Inside a robot's elbow a gear wheel turns the tube that bends the wrist. Datum: the rear end of its pinion's teeth, on the tube's axis, z forward.

- Pinion: 27 teeth, module 1.5, 20°, 69 mm off the axis, from z = 0 to 12.
- Tube: a 30 mm k5 journal with a low key 5 x 3 x 14, sunk 1.8 mm, from z = 5.5 to 19.5. A circlip, 35 mm across, lies from z = 2.5 to 4 and has to retain the wheel.
- Ahead, a ball bearing's inner ring, 34 mm across, faces the wheel at z = 27 and must be clamped.
- Other wheels turn close by: one ends at z = -2; one starts at z = 14 and has a 39 mm bore.

Peak torque is 35 N m, reversing, in grease. A fitter must be able to draw the wheel off. 150 a year.

A centre distance of 69 mm at module 1.5 makes 92 teeth in all, so the wheel has 65. At its pitch radius of 48.75 mm the peak is 35 / 0.04875 = 720 N. Teeth 12 mm wide carry that at under 100 MPa in bending. The flanks see far more, about 680 MPa, and the load reverses, so I hob 42CrMo4 and induction-harden the teeth.

The neighbours shape the rest. The hub is 37 mm, 1 mm clear inside the next wheel's bore, and ends in a 34 mm nose at z = 27 that touches only the bearing's inner ring. At the rear a recess, 44 mm wide and 4 deep, takes the circlip, which could not stand out toward the wheel behind.

The bore is ground to 30. The keyway leaves just 2.2 mm of hub above it and 0.7 mm in the nose, and the key's flank bears 2,300 N on 1.2 x 9 mm, about 215 MPa: the tightest spot. Two M6 threads take a puller.

CAD program (CadQuery, mm):

```python
"""Bend wheel."""

import math
import cadquery as cq

EDGE = 0.5  # lead-in
BACKLASH = 0.02  # off each tooth
WRIST_MODULE, WRIST_TEETH, WRIST_FACE = 1.5, 92, 12  # the teeth of a pinion and its wheel together
BEND_PINION_TEETH = 27
TUBE_BEARING = (30, 42, 7)
LOW_KEY = (5, 3, 14)
LOW_KEY_DEPTH = 1.8
BEND_HUB, BEND_HUB_NOSE = 37, (34, 1)  # the bend wheel's hub, and its nose that meets the bearing's inner ring
CIRCLIP_RECESS = (44, 4)
PULLER_THREAD, PULLER_CIRCLE = 6, 60


def polar(radius, angle):
    return radius * math.cos(math.radians(angle)), radius * math.sin(math.radians(angle))


def half_tooth(module, teeth, radius):
    """Half the angle that an involute tooth of 20 degrees spans at this radius."""
    pitch = module * teeth / 2

    def involute(r):
        angle = math.acos(min(1, pitch * math.cos(math.radians(20)) / r))
        return math.tan(angle) - angle

    return math.degrees((math.pi * module / 2 - BACKLASH) / (2 * pitch) + involute(pitch) - involute(radius))


def tooth_gaps(module, teeth, face):
    """All that the hob removes round the teeth. One of the teeth lies on +x."""
    pitch = module * teeth / 2
    root, tip = pitch - 1.25 * module, pitch + module
    middle = (root + tip) / 2

    def on_flank(r, side, turn=0):
        return polar(r, turn + side * half_tooth(module, teeth, r))

    gaps = cq.Workplane("XY").circle(module * teeth).moveTo(*on_flank(root, -1))
    for k in range(teeth):
        turn = 360 * k / teeth
        gaps = (
            gaps.threePointArc(on_flank(middle, -1, turn), on_flank(tip, -1, turn))
            .threePointArc(polar(tip, turn), on_flank(tip, 1, turn))
            .threePointArc(on_flank(middle, 1, turn), on_flank(root, 1, turn))
            .threePointArc(polar(root, turn + 180 / teeth), on_flank(root, -1, turn + 360 / teeth))
        )
    return gaps.close().extrude(face)


ROLL_PLANE, BEND_PLANE = 144, 130
REAR_BEARING_AT = ROLL_PLANE + WRIST_FACE + 1
BEND_WHEEL_LENGTH = REAR_BEARING_AT - BEND_PLANE
BEND_WHEEL_TEETH = WRIST_TEETH - BEND_PINION_TEETH
LOW_KEY_RISE = LOW_KEY[1] - LOW_KEY_DEPTH + 0.1

tip = WRIST_MODULE * (BEND_WHEEL_TEETH + 2) / 2
hub, nose = BEND_HUB / 2, BEND_HUB_NOSE[0] / 2
shoulder = BEND_WHEEL_LENGTH - BEND_HUB_NOSE[1]
nose_edge = min(EDGE, 0.45 * BEND_HUB_NOSE[1])
bore = TUBE_BEARING[0] / 2
recess, recess_depth = CIRCLIP_RECESS[0] / 2, CIRCLIP_RECESS[1]

# The half section (radius, z) of the turned blank, with its square edges chamfered
blank = (
    cq.Workplane("XZ")
    .polyline([
        (recess + EDGE, 0),
        (tip - EDGE, 0),
        (tip, EDGE),
        (tip, WRIST_FACE - EDGE),
        (tip - EDGE, WRIST_FACE),
        (hub, WRIST_FACE),
        (hub, shoulder - EDGE),
        (hub - EDGE, shoulder),
        (nose, shoulder),
        (nose, BEND_WHEEL_LENGTH - nose_edge),
        (nose - nose_edge, BEND_WHEEL_LENGTH),
        (bore + EDGE, BEND_WHEEL_LENGTH),
        (bore, BEND_WHEEL_LENGTH - EDGE),
        (bore, recess_depth + EDGE),
        (bore + EDGE, recess_depth),
        (recess, recess_depth),
        (recess, EDGE),
    ])
    .close()
    .revolve(360, (0, 0, 0), (0, 1, 0))
)

keyway = cq.Workplane("XY").box(
    bore + LOW_KEY_RISE, LOW_KEY[0], 2 * BEND_WHEEL_LENGTH, centered=(False, True, True)
)

wheel = blank.cut(tooth_gaps(WRIST_MODULE, BEND_WHEEL_TEETH, WRIST_FACE)).cut(keyway)

# Puller threads
wheel = (
    wheel.copyWorkplane(cq.Workplane("XY", origin=(0, 0, WRIST_FACE)))
    .pushPoints([(0, PULLER_CIRCLE / 2), (0, -PULLER_CIRCLE / 2)])
    .hole(PULLER_THREAD)
)

result = wheel
```
